The rear four fifths of a power supply's case needs a lid. Measure x from the centreline, y back from the unit's front plane, z up from its underside.

The case walls are 74 apart inside and 30 high. The lid covers y 65.5 to 335 and may not rise above z 40. It goes on from above, over parts up to z 39.1. M3 screws come in through each wall at y 70, 178 and 329, z 25, and nothing may stand out from the walls.

A separate front lid, 0.8 thick with its underside at z 39.2, ends at y 63.5 between x ±26.3. That edge must rest on something so it can't be pushed in.

The unit draws 5.2 l/s of cooling air in at its rear end, which this lid also closes above the backplane socket, z 15. We build 100,000 a year.

The lid has to close the top and sides, feed air in at the back and support its neighbour. One pressing in 0.8 galvanised steel DX51D does all three, made on a progressive die.

The skirts go inside the case walls, down to z = 20, so they overlap the walls by 10. Each has three drawn collars that give the M3 screws 1.8 of thread, and no nuts are needed inside a closed box.

At the front a lip 52 wide steps down by one sheet thickness and runs 4 under the front lid, which rests on it with the tops level.

The rear end folds down to z = 16 as a screen. Fourteen slots, 3 wide with webs of 2, give about 900 mm², so air enters at 5.2 l/s / 900 mm² = 5.8 m/s. The slots run round the bend and 4 into the roof, which adds some area.

The model, in CadQuery:

```python
"""Main cover."""

import cadquery as cq

WIDTH = 76
HEIGHT = 40
CASE_END = 335
BASE_T = 1.0
SHEET_T = 0.8
SHEET_R = 0.65
INSIDE, ROOF = WIDTH / 2 - BASE_T, HEIGHT - SHEET_T
SEAM_Y = 65.5
SKIRT_Z = 20
LIP_HALF, LIP_RUN, LIP_LAP = 26, 2, 4
SLOTS, SLOT_PITCH, SLOT_W, SLOT_IN, SLOT_Z, SCREEN_Z = 14, 5, 3, 4, 18.5, 16
COVER_SCREWS = [(70, 25), (178, 25), (329, 25)]
M3 = 3
COLLAR_H = 1.0


def rounded(*corners):
    """A polygon; a corner's third number is its radius."""
    outline = cq.Wire.makePolygon([cq.Vector(*corner[:2]) for corner in corners], close=True)
    shape = cq.Sketch().face(outline)
    for x, y, radius in (corner for corner in corners if len(corner) == 3):
        shape = shape.vertices(cq.selectors.NearestToPointSelector((x, y, 0))).fillet(radius).reset()
    return shape


def bent(thickness, radius, *middle):
    """The section of bent sheet along a middle line, with this inside radius."""
    points, skins = [cq.Vector(*point) for point in middle], {1: [], -1: []}
    ways = [(end - start).normalized() for start, end in zip(points, points[1:])]
    for point, before, after in zip(points, ways[:1] + ways, ways + ways[-1:]):
        for side, skin in skins.items():
            across = cq.Vector(0, 0, side).cross(before + after)
            corner = point + across * (thickness / 2 / (1 + before.dot(after)))
            inside = side * before.cross(after).z > 0
            if before == after:
                skin.append((corner.x, corner.y))
            else:
                skin.append((corner.x, corner.y, radius if inside else radius + thickness))
    return rounded(*skins[-1], *skins[1][::-1])


side, top, flat = INSIDE - SHEET_T / 2, HEIGHT - SHEET_T / 2, INSIDE - SHEET_T - SHEET_R
back, skirt_end = CASE_END - SHEET_T / 2, CASE_END - 1.6

cover = (
    cq.Workplane("XZ", origin=(0, SEAM_Y, 0))
    .placeSketch(bent(SHEET_T, SHEET_R, (-side, SKIRT_Z), (-side, top), (side, top), (side, SKIRT_Z)))
    .extrude(SEAM_Y - skirt_end)
)

lip = [(SEAM_Y - LIP_RUN - LIP_LAP, top - SHEET_T), (SEAM_Y - LIP_RUN + 0.1, top - SHEET_T), (SEAM_Y - 0.5, top), (SEAM_Y, top)]
cover = cover.union(
    cq.Workplane("YZ").placeSketch(bent(SHEET_T, SHEET_R, *lip)).extrude(LIP_HALF, both=True)
)
cover = cover.union(
    cq.Workplane("YZ")
    .placeSketch(bent(SHEET_T, SHEET_R, (skirt_end, top), (back, top), (back, SCREEN_Z)))
    .extrude(flat, both=True)
)

# the screen widens to close the corners
screen = (
    cq.Workplane("XZ", origin=(0, CASE_END, 0))
    .center(0, (SCREEN_Z + ROOF - 1.4) / 2)
    .rect(2 * INSIDE - 0.4, ROOF - 1.4 - SCREEN_Z)
    .extrude(SHEET_T)
    .edges("|Y")
    .fillet(0.5)
)
cover = cover.union(screen)

screen_slots = (
    cq.Workplane("XZ", origin=(0, CASE_END, HEIGHT))
    .rarray(SLOT_PITCH, 1, SLOTS, 1)
    .slot2D(2 * (HEIGHT - SLOT_Z), SLOT_W, 90)
    .extrude(SHEET_T + SHEET_R)
)
roof_slots = (
    cq.Workplane("XY", origin=(0, CASE_END, ROOF))
    .rarray(SLOT_PITCH, 1, SLOTS, 1)
    .slot2D(2 * SLOT_IN, SLOT_W, 90)
    .extrude(SHEET_T)
)
cover = cover.cut(screen_slots).cut(roof_slots)

for x in (-INSIDE, INSIDE):
    depth = SHEET_T + COLLAR_H
    inward = depth if x < 0 else -depth
    collars = (
        cq.Workplane("YZ", origin=(x, 0, 0))
        .pushPoints(COVER_SCREWS)
        .circle((M3 + SHEET_T) / 2)
        .extrude(inward)
    )
    holes = (
        cq.Workplane("YZ", origin=(x, 0, 0))
        .pushPoints(COVER_SCREWS)
        .circle(M3 / 2)
        .extrude(inward)
    )
    cover = cover.union(collars).cut(holes)

result = cover
```
